The outer of two sliding doors runs on a rail that has to stand off the robot's side wall. This bar fills the step, one on each wall.

Datum: x runs along the bar from the rail's middle; the wall's face is z 0.
- Wall: 2 mm sheet, M4 screws from behind at x ±75 and ±200.
- Rail: 12 wide, 337 long, seat at z 14; M3 screws at x 0, ±50, ±100 and ±150.
- Rubber bumpers, 12 across: M3 at x ±174.5.
- End sensors, on the right wall only: M3 at x ±244 and ±253; their cases reach x ±266.
- Room across: a pinion turns 18 to one side of the axis, and a rack passes 15 to the other.
- A bumper may have to stop 67 N.

Quantity: 4,000 a year.

Square bar already has the right shape. The step is 14 mm, so I take 14 x 14 aluminium, saw it to length and tap it through in a jig. No face needs machining.

At 14 mm wide it gives the 12 mm rail a full seat with 1 mm to spare on each side, and stays 8 mm from the rack and 11 from the pinion.

The length follows from the end sensors, not the rail: their cases reach 266 mm from the middle, so the bar is 540 mm long and supports them whole.

Thirteen M3 holes serve rail, bumpers and sensors, and four M4 holes the wall. The pattern is symmetrical, so the same bar fits both walls; on the left the sensor holes stay empty. The threads go right through, which leaves no blind holes to clear of chips.

CAD program (FreeCAD, mm):

```python
"""Rail bar. Lifts the upper door's rail by the step between the doors' tongues. Along x; the rail's seat is on top."""

import FreeCAD as App
import Part
from FreeCAD import Vector

HALF_W = 210
DOOR_STEP = 16
DOOR_INSET = {"upper": 0, "lower": DOOR_STEP}
TRAVEL = {"upper": 292, "lower": 254}  # the open upper door leaves a 35 mm lip before its bay
BOW_T = 1.5
BOW_H = 236
BOW_FLANK = {"upper": 11, "lower": 9}
RAIL_PITCH = 25
CARRIAGE = (45, 27, 13)
BAR_L, BAR_SCREWS = 540, (-200, -75, 75, 200)  # bar under the upper door's rail
BUMPER = (12, 10)
SENSOR_HOLES = (8, 17)
SENSOR_LAP = 3
BOW_X = {d: HALF_W - DOOR_INSET[d] - BOW_FLANK[d] - BOW_T for d in TRAVEL}  # inner face of a frame's tongues
SEAT_X = {d: BOW_X[d] - CARRIAGE[2] for d in TRAVEL}
BAR_W = SEAT_X["upper"] - SEAT_X["lower"]
RAIL_L = {d: TRAVEL[d] + CARRIAGE[0] for d in TRAVEL}
RAIL_HOLES = {d: [RAIL_PITCH * k for k in range(-n, n + 1)] for d, n in (("upper", 6), ("lower", 5))}
BUMPER_AT = {d: (RAIL_L[d] + BUMPER[0]) / 2 for d in TRAVEL}
SENSOR_WAY = {"upper": -1, "lower": 1}  # its lead leaves toward the rail, or away from it
SENSOR_AT = {d: (TRAVEL[d] + BOW_H) / 2 - SENSOR_LAP for d in TRAVEL}  # the sensing spot, from the rail's middle
SIDES = (-1, 1)


def holes(depth, *sets):
    """Cylinders for round holes, from (diameter, places) pairs."""
    return [Part.makeCylinder(d / 2, depth, Vector(x, y, 0)) for d, spots in sets for x, y in spots]


def rail_taps(door, sensors):
    """Places along x, from the rail's middle, of the M3 holes for a rail, its bumpers and its end sensors."""
    ends = [BUMPER_AT[door], *([SENSOR_AT[door] + SENSOR_WAY[door] * u for u in SENSOR_HOLES] if sensors else [])]
    return RAIL_HOLES[door][::2] + [s * z for z in ends for s in SIDES]


bar = Part.makeBox(BAR_L, BAR_W, BAR_W, Vector(-BAR_L / 2, -BAR_W / 2, 0))
bar = bar.cut(holes(BAR_W, (3, [(u, 0) for u in rail_taps("upper", True)]), (4, [(u, 0) for u in BAR_SCREWS])))  # tapped

result = bar
Part.show(result)
```
